When a child holds a dancing toy's foot, this wheel must slip on its shaft instead of stalling the motor. In normal running it passes the drive on. Positions are along the shaft, in mm.

- Shaft: 2 mm, with a slightly raised knurl that the wheel passes over; the wheel turns on it.
- Driver: 10 teeth, module 0.5, 20°, shifted by 0.3, 12.7 away, from 8.4 to 15.3. Ratio 4 to 1.
- Driven flange: 9 across, face at 8.8, with six ramps 0.5 high at 30°, between radii 2.9 and 4.3, with feet 2.1 wide.
- Spring: 4.2 inside, 4.9 outside, presses back at 11.0 with 1.4 N, and 1.6 N when slipping.
- A fixed post 8.8 across stands 15.2 away.
- Slips at about 6 mN m; 450 rpm.
- 100,000 a year.

Slipping lifts the wheel 0.5 mm along its shaft, and the teeth must not lose mesh on the way. The driver is long, so a 2.2 mm tooth face moves from 8.8-11.0 to 9.3-11.5 and stays fully engaged.

Four to one gives 40 teeth. They are left unshifted, which keeps the tip radius at 10.5 mm, just inside the fixed post.

The back face has six hollows that match the ramps, 0.1 mm longer at each end and 0.05 mm deeper. As the wheel turns against them, the ramps bear at their outer ends, so 1.6 N x 0.88 x 4.3 mm gives the 6 mN m at a friction of 0.2.

Acetal slides well on steel, and with grease on acetal, and moulding forms teeth and hollows together. A hub of 3.9 mm centres the spring and lengthens the bore to 4.6 mm against tilting. The bore is 2.2 mm, to clear the knurl. A ring-shaped recess thins the web, and the gate sits in a small well off the sliding face.

CAD program (CadQuery, mm):

```python
"""Clutch wheel."""

import math
import cadquery as cq

DRAFT = 1.0
MODULE = 0.5
PRESSURE = 20
BACKLASH = 0.05
CLUTCH_TEETH = 40
PIN_RUN = 2.1
WHEEL_Y = (8.8, 11)
DOGS, DOG_HIGH, DOG_RAMP, DOG_START, DOG_R = 6, 0.5, 30, 2.9, 4.5
LEAD = 0.3
GATE_WELL = 2.2
GATE_SINK = 0.3
WHEEL_GATE = (0, 6.5)


def tan(degrees):
    return math.tan(math.radians(degrees))


def teeth(count, shift, z, turn=0.0):
    """Involute teeth; the middle of the first lies at turn."""
    pitch = MODULE * count / 2
    base, root, tip = pitch * math.cos(math.radians(PRESSURE)), pitch + MODULE * (shift - 1.25), pitch + MODULE * (shift + 1)
    involute = lambda r: math.tan(a := math.acos(min(base / r, 1))) - a
    thick = MODULE * (math.pi / 2 + 2 * shift * tan(PRESSURE)) - BACKLASH
    half = lambda r: math.degrees(thick / (2 * pitch) + involute(pitch) - involute(r))
    start = max(base, root)
    radii = [start + (tip - start) * k / 4 for k in range(5)]

    def spot(r, s, k):
        angle = math.radians(turn + 360 * k / count + s * half(r))
        return (r * math.cos(angle), r * math.sin(angle))

    wheel = cq.Workplane("XY", origin=(0, 0, z)).moveTo(*spot(start, -1, 0))
    for k in range(count):
        wheel = (
            wheel.spline([spot(r, -1, k) for r in radii[1:]], includeCurrent=True)
            .lineTo(*spot(tip, 1, k))
            .spline([spot(r, 1, k) for r in radii[-2::-1]], includeCurrent=True)
        )
        if start - root > 0.1:
            wheel = wheel.lineTo(*spot(root, 1, k)).lineTo(*spot(root, -1, k + 1))
        wheel = wheel.lineTo(*spot(start, -1, k + 1))
    return wheel.close()


def hub(d, z0, z1, draft, place=(0, 0)):
    """A hub or bore: d across at z0, and wider by the draft toward z1."""
    high = abs(z1 - z0)
    cone = cq.Solid.makeCone(
        d / 2, d / 2 + high * tan(draft), high, cq.Vector(*place, z0), cq.Vector(0, 0, z1 - z0)
    )
    return cq.Workplane(obj=cone)


def lead_in(d, z, way):
    return hub(d, z + way * LEAD, z, 40)


def gate_well(place, z, way):
    """A well in a face that touches nothing, for the stub of a gate."""
    return hub(GATE_WELL, z + way * GATE_SINK, z, 30, place)


def dogs(play=0.0):
    """The clutch's ramps: they ride out of the wheel when a leg is held."""
    high, foot = DOG_HIGH + play / 2, 0.2 + DOG_HIGH / tan(DOG_RAMP)
    dog = (
        cq.Workplane("YZ", origin=(DOG_START - play, 0, 0))
        .polyline([
            (-foot, WHEEL_Y[0]),
            (foot, WHEEL_Y[0]),
            (foot - high / tan(DOG_RAMP), WHEEL_Y[0] + high),
            (high / tan(DOG_RAMP) - foot, WHEEL_Y[0] + high),
        ])
        .close()
        .extrude(DOG_R - 0.2 - DOG_START + 2 * play)
    )
    ring = dog
    for k in range(1, DOGS):
        ring = ring.union(dog.rotate((0, 0, 0), (0, 0, 1), 360 * k / DOGS))
    return ring


def make_clutch_wheel():
    back, front = WHEEL_Y
    bore = cq.Workplane("XY", origin=(0, 0, back)).circle((PIN_RUN + 0.1) / 2).extrude(front + 2.4 - back)
    return (
        teeth(CLUTCH_TEETH, 0, back)
        .extrude(front - back)
        .cut(hub(16, front - 0.8, front, 10))
        .union(hub(10, front, front - 0.8, 10))
        .union(hub(3.9, front + 2.4, front, DRAFT))
        .cut(dogs(0.1))
        .cut(bore)  # passes over the shaft's knurl
        .cut(lead_in(PIN_RUN + 0.1, back, 1))
        .cut(gate_well(WHEEL_GATE, back, 1))
    )


result = make_clutch_wheel()
```
